A light energy chain, 9 mm thick, feeds a sensor head that travels along a horizontal rail on a building's wall. Its lower run needs something to lie on.

Zero is the rail's middle, measured along it; depth is from the rail's wall-side face towards the wall. The rail is a 20 mm square slotted profile ending at 250, with M4 slot nuts along the centre of that face. Gravity pulls across the rail's width. The chain's fixed bracket, 10 × 10 × 16, starts at 24 along. It takes an M3 screw from below at 34 along and 9.5 deep, and its underside should lie about level with the rail's lower side. As the head travels, the lying run ends anywhere from about 55 to 282 along.

A towing arm sweeps past 40 mm deep. One per robot, twelve robots a year, in all weathers.

A shelf fixed to a face at right angles to it is an angle, so I cut 1.21 mm 5052 sheet by laser and fold it once. The chain weighs little, and thin sheet is enough.

One leg lies on the rail's wall-side face with two 4.5 mm holes, at 60 and 220 along, over the slot. The other stands off the rail's lower edge as the shelf, 18 mm deep. That takes the bracket, which reaches 14.5 mm, and stays 22 mm clear of the towing arm. A 3.4 mm hole in the shelf takes the bracket's screw.

The trough runs from 20 to 248, just short of the rail's end. At the far end of the head's travel, about 34 mm of the chain's run overhangs and must carry itself. I accept that rather than let sheet metal stick out past the rail.

CAD program (build123d, mm):

```python
"""Chain trough."""

from functools import cache
from build123d import *

CLEAR = {3: 3.4, 4: 4.5, 5: 5.5, 6: 6.6, 8: 9, 10: 11}
SLOT_6 = dict(size=20, mouth=6.2, lip=1.8, inside=11, floor=3.9, web=1.5, core=4.2, void=0)  # 20 x 20 profile, slot 6
RAIL_Z = 120
DRAG_Z = 100.5
DRAG_ANCHOR = 24
TROUGH_YS, TROUGH_H, TROUGH_T, TROUGH_R, TROUGH_SCREW_YS = (20, 248), 18, 1.21, 1.6, (60, 220)
TOP = (Align.CENTER, Align.CENTER, Align.MAX)
CUT = Mode.SUBTRACT


def facing(at, way, x=None):
    """A place whose z axis points along way."""
    return Plane(at, x_dir=x, z_dir=way).location


def block(xs, ys, zs, mode=Mode.ADD):
    with Locations((min(xs), min(ys), min(zs))):
        Box(max(xs) - min(xs), max(ys) - min(ys), max(zs) - min(zs), align=Align.MIN, mode=mode)


def drilled(places, d, depth):
    with Locations(*places):
        Cylinder(d / 2, depth, align=TOP, mode=CUT)


def flange(at, outward, up, width, height, t, r):
    """A square bend and its leg. at: the middle of the edge where the flat ends, on the bend's outer face."""
    with BuildSketch(Plane(at, x_dir=outward, z_dir=Vector(outward).cross(Vector(up)))) as profile:
        with Locations((0, r + t)):
            Circle(r + t)
            Circle(r, mode=CUT)
        Rectangle(r + t, r + t, align=Align.MIN, mode=Mode.INTERSECT)
        with Locations((r, r + t)):
            Rectangle(t, height - r - t, align=Align.MIN)
    extrude(profile.sketch, width / 2, both=True)


DRAG_SCREW = 10  # from the bracket's end


@cache
def make_chain_trough():
    """The energy chain's lower run lies on the folded leg. x runs along the rail from its middle, y upward from the middle of its width, and z from its wall-side face toward the wall"""
    half, length = SLOT_6["size"] / 2, TROUGH_YS[1] - TROUGH_YS[0]
    flat = TROUGH_R + TROUGH_T - half
    with BuildPart() as trough:
        block(TROUGH_YS, (flat, half), (0, TROUGH_T))
        flange((sum(TROUGH_YS) / 2, flat, 0), (0, -1, 0), (0, 0, 1), length, TROUGH_H, TROUGH_T, TROUGH_R)
        drilled([(y, 0, TROUGH_T) for y in TROUGH_SCREW_YS], CLEAR[4], TROUGH_T)
        drilled([facing((DRAG_ANCHOR + DRAG_SCREW, -half, RAIL_Z - half - DRAG_Z), (0, -1, 0))], CLEAR[3], TROUGH_T)
    return trough.part


result = make_chain_trough()
```
